- Carries the motor rotor of a small joint drive in a rover's arm and turns the reducer's input.
- Distances run from the input's end face.
- Input: 42 mm outside, six M3 threads 4.5 mm deep on a 35.5 mm circle.
- Magnet rotor: 51 mm bore, from 4 to 21 mm, bonded.
- Ball bearing: 25 mm bore, from 32 to 39 mm; its inner ring must stay tight.
- Brake disc: from 45 to 61 mm, driven by two flats 23.4 mm apart.
- Encoder ring: 25.06 mm bore, from 65.6 to 70.6 mm, bonded.
- A 19 mm cable tube passes through everything and turns separately.
- Motor torque 1.4 N m; −170 to +120 °C.
- Six a year.

Temperature decides the material here. The bearing seat is 25.02 mm, a 0.02 mm press. An aluminium shaft would shrink about 0.05 mm more than the steel ring at −170 °C and come loose. Titanium grade 2 shrinks less than steel, so the ring tightens in the cold, and about half the press remains at +120 °C.

The shaft is turned in steps that fall toward the tail, so the rotor has its own seat, and bearing, brake and encoder ring share one journal behind it. A 3 mm deep cup centres it on the input. A 55 mm rim stops the rotor, and a 27 mm shoulder stops the bearing.

Three long M3 screws pass through the rotor seat into the input.

The 21 mm bore leaves 1 mm round the cable tube. Only 1.2 mm of wall remains under the flats, yet 1.4 N m makes just 1.5 MPa of shear there.

The model, in FreeCAD:

```python
"""Small rotor shaft. The input's end face is at z = -33.5, and the tail points to -z."""

import FreeCAD as App
import Part
from FreeCAD import Vector
import math

CLEAR = {3: 3.4, 4: 4.5, 5: 5.5, 6: 6.6, 8: 9, 10: 11, 12: 13.5}
LEAD_IN = 0.5


def circle_of(diameter, count, z, start=0):
    """Seats on a bolt circle."""
    angles = [math.radians(start + 360 * k / count) for k in range(count)]
    return [Vector(diameter / 2 * math.cos(a), diameter / 2 * math.sin(a), z) for a in angles]


TAIL_SCREWS = 3
JOURNAL = 25
SHAFT_BORE = 21
WEB = 12
BOND = 0.05
SLIP = 0.04
BEARING_GRIP = 0.02
BOARD_GAP = 10
FLATS = 23.4  # the brake disc is driven by two flats; the reducer alone locates the rotor shaft along its axis

# brake and cover behind the motor
brake_l = 18
lead_room = 8

low = -33.5
in_d, in_pcd, in_m, in_screw = 42, 35.5, 3, 25
stack, wind, rotor = 13, 5.5, 51

stack_z = low - 6 - stack
heel_z = low - in_screw + {3: 4, 4: 5, 5: 7}[in_m]  # where the rotor shaft's screws bear
web_z = min(stack_z - wind - 1.5, heel_z - in_m - lead_room)
back_z = web_z - WEB
brake_z = back_z - brake_l


def drill(shape, seats, d, depth=14):
    """Cuts a hole under each seat."""
    return shape.cut([Part.makeCylinder(d / 2, depth, seat - Vector(0, 0, depth)) for seat in seats])


def turned(points, chamfers=()):
    """A round piece from its half section of (radius, z); the corners numbered in chamfers get a lead-in."""
    corners, section = [Vector(r, 0, z) for r, z in points], []
    for k, p in enumerate(corners):
        if k in chamfers:
            for n in (k - 1, k + 1):
                section.append(p + (corners[n % len(corners)] - p).normalize() * LEAD_IN)
        else:
            section.append(p)
    face = Part.Face(Part.makePolygon(section + [section[0]]))
    return face.revolve(Vector(0, 0, 0), Vector(0, 0, 1), 360)


def block(a, b):
    """The box between two opposite corners."""
    corner = Vector(min(a[0], b[0]), min(a[1], b[1]), min(a[2], b[2]))
    return Part.makeBox(*(abs(q - p) for p, q in zip(a, b)), corner)


end, seat_r, journal = brake_z - BOARD_GAP + 1.5, (rotor - BOND) / 2, (JOURNAL + BEARING_GRIP) / 2
shaft = turned([
    ((in_d + SLIP) / 2, low + 3),
    (rotor / 2 + 2, low + 3),
    (rotor / 2 + 2, low - 4),
    (seat_r, low - 4),
    (seat_r, heel_z),
    (JOURNAL / 2 + 1, heel_z),
    (JOURNAL / 2 + 1, web_z),
    (journal, web_z),
    (journal, end),
    (SHAFT_BORE / 2, end),
    (SHAFT_BORE / 2, low),
    ((in_d + SLIP) / 2, low),
], (0, 4, 8))
shaft = drill(shaft, circle_of(in_pcd, TAIL_SCREWS, low), CLEAR[in_m], low - heel_z)
for side in (-1, 1):
    shaft = shaft.cut(block((-JOURNAL / 2, side * FLATS / 2, end), (JOURNAL / 2, side * JOURNAL, back_z)))

result = shaft
Part.show(result)
```
